An optical encoder on the back of a servo motor needs a housing that holds its light source and its circuit board in place and keeps dust off the code disc. Datum is the motor bracket's rear face, z rearwards, on the shaft's axis. The bracket has an 11 H7 bore, 1.5 mm deep, and M2 threads at x = ±12.8. An 8 mm hub turns in the middle, with a 10 mm flange from z = 5.7 to 7.2 and a 20 mm disc from z = 7.2 to 8. The emitter, a 4.7 mm TO-46 can 4.4 long with a flange of about 5.4 mm and a tab at its base, shines rearwards at y = -8.3 and must stay clear of the disc; its leads go to the board at y = -12.4. The board carries a detector 1.6 mm high that needs 0.9 mm to the disc, and has holes for 1.5 mm pegs on a 12.8 mm radius at 125° and 295°. The cap leaves 35 mm square, less its corners, which begin at 6.4 mm circles round x = ±15.3, y = ±10.9. It gets to about 100 °C. Quantity: 100,000 a year.

Disc, gap and detector fix the height: 8 + 0.9 + 1.6 = 10.5 mm. The ring has to keep that height near 100 °C, so it is moulded in PBT with 30% glass.

It is a cup 29 mm in diameter with a 1.2 mm floor and a wall of 1 to 1.3 mm, drafted by 1°. A spigot of 10.97 mm, 1.3 long, centres it in the bracket's bore, and an 8.8 mm hole lets the hub turn with 0.4 mm a side.

The emitter's place is a 5.5 mm pocket with its base at z = 2, so its lens ends at 6.4, 0.8 mm before the disc. The flange sets the pocket's width: one of 4.8 mm would pass the can, but be 0.6 mm too narrow for the flange. The boss is 7.5 mm wide, which leaves a wall of about 1 mm round the pocket and 0.55 mm to the hub. A slot leads the wires outwards and past the disc's edge, and takes the tab too. With the tab turned outwards, the inner wire leaves the can at y = -7.4, so the slot starts at y = -7.

Two columns at x = ±12.8 take M2 screws through board and ring into the bracket, so one pair holds both. Two pegs set the board; as they aren't opposite each other, it fits only one way round.

CAD program (OpenSCAD, mm):

```openscad
// Encoder ring.

$fn = 96;
eps = 0.01;

DRAFT = 1;
GAP = 0.2;
FIT = 0.03;  // clearance of the spigot
LEAD_IN = 0.3;  // chamfer on the ends of the spigot and the pegs
M2_CLEAR = 2.4;
REAR_HOLE = 11;
TRACK_R = 8.3;
RING_D = 29;
RING_WALL = 1.2;
RING_H = 10.5;
RING_HOLE = 8.8;
RING_SCREW_R = 12.8;
RING_BOSS = 4.4;
RING_SCREWS = [for (s = [-1, 1]) [s * RING_SCREW_R, 0]];
RING_SPIGOT = [REAR_HOLE - FIT, 1.3];  // diameter, length
RING_PEGS = [for (a = [125, 295]) RING_SCREW_R * [cos(a), sin(a)]];  // they set the board on the ring, one way only
RING_PEG = [1.5, 1.4];  // diameter, length
PEG_BOSS = 3;
// TO-46 can with a lens; the flange at its base is its widest part
EMITTER_FLANGE = 5.4;
EMITTER_H = 4.4;
EMITTER_SEAT = 2;
EMITTER_BOSS = [7.5, 5];  // diameter, height of its top
COWL_DRAFT = 0.6;

// A round pin, boss or hole, d wide at z and narrowing upwards by its taper.
// under and over lengthen it past its ends along the same slope.
module pin(z, d, length, taper = 0, under = 0, over = 0) {
    translate([0, 0, z - under])
        cylinder(h = length + under + over,
                 r1 = d / 2 + under * tan(taper),
                 r2 = d / 2 - (length + over) * tan(taper));
}

// A profile of [diameter, z] corners, revolved about z.
module turned(points) {
    rotate_extrude()
        polygon([for (p = points) [p[0] / 2, p[1]]]);
}

module shell() {
    difference() {
        pin(0, RING_D, RING_H, DRAFT);
        pin(RING_WALL, RING_D - 2 * RING_WALL - 0.3, RING_H, -DRAFT);
    }
}

module spigot() {
    d = RING_SPIGOT[0];
    long = RING_SPIGOT[1];
    turned([[0, eps], [d, eps], [d, LEAD_IN - long], [d - 2 * LEAD_IN, -long], [0, -long]]);
}

module peg() {
    d = RING_PEG[0];
    top = RING_H + RING_PEG[1];
    pin(RING_WALL, PEG_BOSS, RING_H - RING_WALL, DRAFT, under = eps);
    turned([[0, RING_H - eps], [d, RING_H - eps], [d, top - LEAD_IN], [d - 2 * LEAD_IN, top], [0, top]]);
}

module emitter_holder() {
    slot_w = 3;
    slot_out = EMITTER_BOSS[0] / 2 + GAP;
    translate([0, -TRACK_R, 0])
        difference() {
            pin(RING_WALL, EMITTER_BOSS[0], EMITTER_BOSS[1] - RING_WALL, DRAFT, under = eps);
            pin(EMITTER_SEAT, EMITTER_FLANGE + 0.1, EMITTER_H);
            // way for its leads and its tab
            translate([-slot_w / 2, -slot_out, RING_WALL - 2 * eps])
                cube([slot_w, slot_out + 1.3, EMITTER_BOSS[1] - RING_WALL + 3 * eps]);
        }
}

union() {
    difference() {
        union() {
            shell();
            spigot();
            for (p = RING_SCREWS)
                translate(p) pin(0, RING_BOSS + 0.3, RING_H, DRAFT);
        }
        pin(-RING_SPIGOT[1], RING_HOLE, RING_WALL + RING_SPIGOT[1], -DRAFT, under = eps, over = eps);
        for (p = RING_SCREWS)
            translate(p) pin(0, M2_CLEAR - 0.1, RING_H, -COWL_DRAFT, under = eps, over = eps);
    }
    for (p = RING_PEGS)
        translate(p) peg();
    emitter_holder();
}
```
